- Purpose: at least 3.5 kg of lift on each side of an underwater vehicle's tail, at 300 m.
- Datum: the hull's axis. The block has 135 along the hull, between two other blocks.
- The skin's inside radius narrows to 188 at the aft end.
- Side bar, 60 high and 20 thick, outer face 140 from the axis, tapped M6 halfway along the block. The block is held here.
- Bottom bar, 60 wide, from 120 to 140 below the axis.
- A mast foot and its bar, 60 wide, stand above the axis on the midplane.
- An oil vessel of 90 diameter lies on the axis. Leads up to 13 thick run beside it at mid-height.
- It must come off sideways, with all of these in place, to lay the plugs open.
- One shape for both sides; 24 a year.

Sideways removal decides the outline: every hollow has to open towards the midplane. I rout it from rigid PVC foam of 250 kg/m³, made for 300 m, and seal it with epoxy.

The outer radius is 186 mm, set by the narrow aft end. Round the axis a 50 mm radius clears the oil vessel by 5 mm. A slot 64 mm high reaches out to 140 mm, so it passes over leads and side bar and seats on the bar's outer face. Round reliefs of 11 mm at its corners let the cutter finish beside the bar. Above, the block starts 32 mm from the midplane, beside the mast. Below, half a slot fits round the bottom bar with 1 mm to spare.

One M6 screw clamps 28 mm of foam, in a 24 mm seat sunk from outside. About 5.1 litres remain, which lift 4 kg. The section is the same along its whole length, so the block turns end for end to serve the other side.

The block is 133 mm long, which leaves 1 mm free at each end of its place. At the full 135 mm, the epoxy on its ends would jam it between the other two blocks. The screw is halfway along, so it meets the side bar's thread whichever way round the block is.

The part in build123d (millimetres):

```python
"""Middle tail foam."""

from build123d import *

HULL_R = 210
TAIL_RAIL_W = 60
TAIL_RAIL_T = 20
TAIL_RAIL_R = 120
FOAM_CORNER = 11
TAIL_FOAMS = {"fore": (2840, 135, 198), "middle": (2976, 133, 186), "aft": (3110, 70, 175)}  # station, length, radius; the middle one has 1 free at each end, for the epoxy
TAIL_FOAM_BORE_R, TAIL_FOAM_GRIP, TAIL_FOAM_SEAT_D = 50, 28, 24
UP = (Align.CENTER, Align.CENTER, Align.MIN)
CLEARANCE = {3: 3.4, 4: 4.5, 5: 5.5, 6: 6.6, 8: 9, 10: 11}


def rim(clock, r, z):
    """On the rim of a round piece: z outward."""
    return Rot(0, 0, -clock) * Pos(0, r, z) * Rot(-90, 0, 0)


def plain(at, d, depth):
    return {"at": at, "d": d, "depth": depth}


def clear(at, m, thickness):
    return plain(at, CLEARANCE[m], thickness + 1)


def slot_wire(slide, r, z):
    with BuildSketch(Plane.XY.offset(z), mode=Mode.PRIVATE) as slot:
        SlotCenterToCenter(2 * slide, 2 * r)
    return slot.sketch.wire()


def drill(holes):
    """Cuts the holes, with their drill points, from the part that is being built."""
    cutters = []
    for h in holes:
        r, depth = h.get("ream", h["d"]) / 2, h["depth"]
        mouth = [(r, 1)]
        if "tap" in h:
            mouth = [(h["tap"] / 2, 1), (h["tap"] / 2, -h["tap_depth"]), (r, -h["tap_depth"])]
        if "countersink" in h:
            wide = h["countersink"] / 2
            mouth = [(wide + 0.5, 1), (wide + 0.5, 0.5), (r, r - wide)]
        if "slide" in h:
            cutter = Solid.make_loft([slot_wire(h["slide"], *corner) for corner in (*mouth, (r, -depth))], ruled=True)
        else:
            cutter = Solid.revolve(section([(0, 1), *mouth, (r, -depth), (0, -depth - 0.6 * r)]), 360, Axis.Z)
        cutters.append(h["at"] * cutter)
    add(cutters, mode=Mode.SUBTRACT)


def section(points):
    """Half section of a round piece from (radius, z) points."""
    return Face(Wire.make_polygon([(r, 0, z) for r, z in points]))


def tail_foam_outline(name):
    """One side's half. It comes off sideways, which lays plugs, bolts and anodes open."""
    wide, outer = TAIL_RAIL_W / 2 + 2, TAIL_RAIL_R + TAIL_RAIL_T
    with BuildSketch() as outline:
        Circle(TAIL_FOAMS[name][2])
        Circle(TAIL_FOAM_BORE_R, mode=Mode.SUBTRACT)
        with Locations((1, 0)):
            Rectangle(HULL_R, 2 * HULL_R, align=(Align.MIN, Align.CENTER), mode=Mode.INTERSECT)
        Rectangle(2 * wide, HULL_R, align=(Align.CENTER, Align.MIN), mode=Mode.SUBTRACT)  # open for the mast
        Rectangle(2 * outer, 2 * wide, mode=Mode.SUBTRACT)  # over the side rail
        with Locations((outer - FOAM_CORNER, wide), (outer - FOAM_CORNER, -wide)):
            Circle(FOAM_CORNER, mode=Mode.SUBTRACT)  # the cutter's corners lie beside the rail
        with Locations((0, -TAIL_RAIL_R - TAIL_RAIL_T / 2)):
            SlotCenterToCenter(TAIL_RAIL_W, TAIL_RAIL_T + 2, mode=Mode.SUBTRACT)  # round the lower rail
    return outline.sketch


def tail_foam_seat(name):
    return rim(90, TAIL_RAIL_R + TAIL_RAIL_T + TAIL_FOAM_GRIP, TAIL_FOAMS[name][1] / 2)


name = "middle"

outline, seat = tail_foam_outline(name), tail_foam_seat(name)
with BuildPart() as block:
    extrude(outline, TAIL_FOAMS[name][1], dir=(0, 0, 1))
    with Locations(seat):
        Cylinder(TAIL_FOAM_SEAT_D / 2, HULL_R, align=UP, mode=Mode.SUBTRACT)
    drill([clear(seat, 6, TAIL_FOAM_GRIP)])

result = block.part
```
